- Job: take up play in a ball slide by pressing a 0.5 mm steel strip, and the two race rods in front of it, toward the balls.
- It lies in a slot 60 mm long and 2.2 mm high in an aluminium block. From the strip to the slot's back wall is 2.61 mm at one end and 1.41 mm at the other, a slope of 1:50.
- M3 x 5 set screws enter from both ends, on an axis 1.6 mm behind the strip. They must sit wholly below the end faces. Their tapped holes are 15.5 mm deep and cut away the slot's back wall over that length.
- The balls load the strip over the middle 43.5 mm of the slot, with about 100 N in all.
- One turn of a screw should close the races by about 0.01 mm.
- Dry laboratory air, light oil. 800 a year.

A wedge turns the screw's coarse motion into a fine one: 0.5 mm a turn at 1:50 is 0.01 mm. That slope locks itself, so the screw at the thin end is needed to drive the wedge back.

The length is 42 mm. That leaves 9 mm at each end, enough for a 5 mm screw sunk 4 mm, and it reaches behind nearly all of the loaded run. The slot's wall stands behind only its middle 29 mm, so 6.5 mm overhangs at each end. One of the seven balls, with 14 N, would bend the thin tip by just under 0.01 mm, so the outermost ball carries less near the end of the travel; those over the wall still take up the play. The thickness falls from 2.43 to 1.59 mm, which puts the wedge in the middle of its slot when it fits. It is 2 mm high, so it slides with 0.2 mm to spare.

The screws bear on its small ends and its faces must stay flat, so it is O1 tool steel. It is cut oversize from flat stock, hardened, then ground on the two working faces, which removes the distortion from hardening. Oil keeps off rust.

The part in OpenSCAD (millimetres):

```openscad
// Gib.

$fn = 96;

SIDE = 60;
CHANNEL = 40.6;
SLIDER_W = 39;
END = SIDE / 2;
RACE_X = (CHANNEL + SLIDER_W) / 4;
GROOVE_H = 6;
ROD_D = 2;
ROD_L = 54;
BALL_D = 3.5;
ROD_DZ = (GROOVE_H - ROD_D) / 2;
ROD_DX = sqrt(pow((BALL_D + ROD_D) / 2, 2) - pow(ROD_DZ, 2));
GROOVE_OUT = RACE_X + ROD_DX + ROD_D / 2;
STRIP = [ROD_L, 5.7, 0.5];  // backs the two preloaded rods
GIB_FACE = GROOVE_OUT + STRIP[2];
GIB_MOUTH = 25.9;
GIB_L = 42;
GIB_H = 2;
GIB_TAPER = 1 / 50;
GIB_THICK = GIB_MOUTH - (END - GIB_L / 2) * GIB_TAPER - GIB_FACE;

linear_extrude(height = GIB_H)
    polygon([
        [0, 0],
        [0, GIB_L],
        [GIB_L * GIB_TAPER - GIB_THICK, GIB_L],
        [-GIB_THICK, 0]
    ]);
```
